This straight tube is the root of one arm of a six-rotor field drone, and runs from a stop in the body, 65 mm from the aircraft's centre, to a stop in the arm's folding joint at 320 mm. Both sockets are octagons of 35.2 mm across flats with flats above, below and at the sides; the body's socket ends at 146 mm and admits M4 screws from above and below at 88 and 114 mm, while the joint admits M3 screws from all four sides at 262 and 286 mm, and all the screws' tips stop 13 to 14 mm from the axis. The rotor lifts up to 110 N at 700 mm, a 9 mm cable sheath must slide freely inside, the arm works in rain and dust, and 18,000 tubes are needed a year.

The sockets fix the outside, so the inside is where I can save mass. At the body's face the tube carries 110 × 0.554 = 61 N m. A 1.5 mm wall gives about 1,410 mm³ and 43 MPa, low for 6063-T6.

That wall would hold only two M4 threads. Nuts inside would obstruct the sheath. I therefore thicken just the four screwed flats with lands 6 mm wide: 4.6 mm thick above and below, and 3.3 mm at the sides. Each size gets more than six threads, and no screw stands more than 0.2 mm into the bore. A 4.6 mm wall all round would about double the metal.

At 18,000 a year a special extrusion pays. It is cold-drawn for a close fit in the sockets, sawn to 255 mm, then drilled and tapped in a jig. Anodising protects it from the weather.

The model, in FreeCAD:

```python
"""Inner tube. In the arm's own frame: x runs out from the centre of the body."""

import math
import FreeCAD as App
import Part
from FreeCAD import Vector

FOLD_X = 316
RINGS = (88, 114)  # the body's M4 screws, which enter the tube from above and below
INNER_AF, INNER_WALL, INNER_START = 35, 1.5, 65  # cold-drawn to 0.08 each way across its flats
LAND_W, LAND_WALLS = 6, {3: 3.3, 4: 4.6}  # the tube is thicker where it is tapped: M3 at the sides, M4 above and below
TUBE_END = 4
HINGE_SCREWS = (-54, -30)


def lean(depth, angle):
    """How far a drafted face runs in over its depth."""
    return abs(depth) * math.tan(math.radians(angle))


def swung(point, angle):
    c, s = math.cos(math.radians(angle)), math.sin(math.radians(angle))
    return (point[0] * c - point[1] * s, point[0] * s + point[1] * c)


def regular(across_flats, sides):
    """A regular outline with a flat toward +x."""
    return [swung((across_flats / 2 / math.cos(math.pi / sides), 0), (k + 0.5) * 360 / sides) for k in range(sides)]


def hole(d, start, end, at=Vector(0, 0, 0), axis=Vector(0, 0, 1)):
    return Part.makeCylinder(d / 2, end - start, at + axis * start, axis)


INNER_END = FOLD_X + TUBE_END


def inner_bore():
    """An octagon with a land inside each of its four upright and level flats."""
    flat, corners = INNER_AF / 2 - INNER_WALL, []
    for turn, thread in ((0, 4), (90, 3), (180, 4), (270, 3)):
        half = [(flat, -lean(flat, 22.5)), (flat, -LAND_W / 2 - 1), (INNER_AF / 2 - LAND_WALLS[thread], -LAND_W / 2)]
        corners += [swung(p, turn) for p in half + [(x, -y) for x, y in reversed(half)]]
    return corners


def along_x(outline):
    """An outline of (z, -y) points, extruded over the length of the tube."""
    points = [Vector(INNER_START, -b, a) for a, b in outline]
    face = Part.Face(Part.makePolygon(points + points[:1]))
    return face.extrude(Vector(INNER_END - INNER_START, 0, 0))


tube = along_x(regular(INNER_AF, 8)).cut(along_x(inner_bore()))
for x in RINGS:  # M4 above and below; nothing crosses the bore
    tube = tube.cut(hole(4, -INNER_AF, INNER_AF, Vector(x, 0, 0)))
for x in HINGE_SCREWS:  # M3 in all four walls
    for axis in (Vector(0, 0, 1), Vector(0, 1, 0)):
        tube = tube.cut(hole(3, -INNER_AF, INNER_AF, Vector(FOLD_X + x, 0, 0), axis))

result = tube
Part.show(result)
```
